- Body of the first link in a robotic finger or thumb, in full view of an audience.
- It joins two knuckles whose hinge axes are 45 mm apart. Each has an 11.36 mm spigot, which starts at a 13 mm collar 7.4 mm from its axis and ends 16 mm from it.
- Two cord eyes stand on the palm side, 13 mm from each hinge axis. Their 2.5 mm shanks go on into the spigots, and their heads seat 6.5 mm from the link's centreline and carry the cord 8.4 mm from it.
- Load: 5 N across the fingertip, up to 108 mm from the near hinge axis, and 70 N of cord pull along it.
- Light weight matters, since a spring has to lift the finger.
- 100 a year.

Collars and eye heads already fix the outside at 13 mm, and the spigots fix the bore, so what remains is a thin sleeve. It is turned from 6061, which keeps it light for the spring.

- The bore is 11.4 mm: 0.04 mm over the spigots, a gap for adhesive. The wall is 0.8 mm.
- It is 30.2 mm long and fits exactly between the two collars, so its length sets the distance of the hinges.
- Two 2.6 mm holes, 19 mm apart, let the eyes' shanks through into the spigots. The eyes then pin the joints, so the adhesive isn't alone.
- Seven shallow V grooves, 0.15 mm deep, ring the outside under black paint, for looks.
- At the root of the first groove, 11 mm from the hinge axis, 5 N x 97 mm gives 485 N mm on about 70 mm³: 7 MPa. The cord runs off-centre, so its pull can bend the tube by up to 70 N x 8.4 mm, or 588 N mm: 8 MPa more, and 3 MPa of compression on 25 mm². Even if all of it adds up, to 18 MPa, and is tripled at a hole, 54 MPa is far below the 240 MPa that 6061-T6 bears before it yields.

The model, in OpenSCAD:

```openscad
// First tube.

$fn = 96;

TUBE_X = 7.4;
SPIGOT_D = 11.4;
FIRST = 45;
FIRST_D = 13;
LAPS = 7;
LAP_PITCH = 3.8;
LAP_W = 1.2;
LAP_DEEP = 0.15;
GUIDE_X = 13;
LUG_HOLE = 2.6;

// A body of revolution about Z from its outside, [radius, z] from end to end, and its bore.
module turned(outside, bore) {
    ends = [for (p = [outside[len(outside) - 1], outside[0]]) [bore / 2, p[1]]];
    rotate_extrude()
        polygon(concat(outside, ends));
}

function first_tube_profile() =
    let (
        r = FIRST_D / 2,
        laps = [for (k = [0 : LAPS - 1]) FIRST / 2 + (k - floor(LAPS / 2)) * LAP_PITCH]
    )
    [
        [r, TUBE_X],
        for (z = laps) each [[r, z - LAP_W / 2], [r - LAP_DEEP, z], [r, z + LAP_W / 2]],
        [r, FIRST - TUBE_X]
    ];

difference() {
    turned(first_tube_profile(), SPIGOT_D);

    // Lug holes through the -x wall, turned half a facet to keep clear of the lap grooves
    for (z = [GUIDE_X, FIRST - GUIDE_X])
        translate([0, 0, z])
            rotate([0, -90, 0])
                rotate(180 / $fn)
                    cylinder(h = FIRST_D, d = LUG_HOLE);
}
```
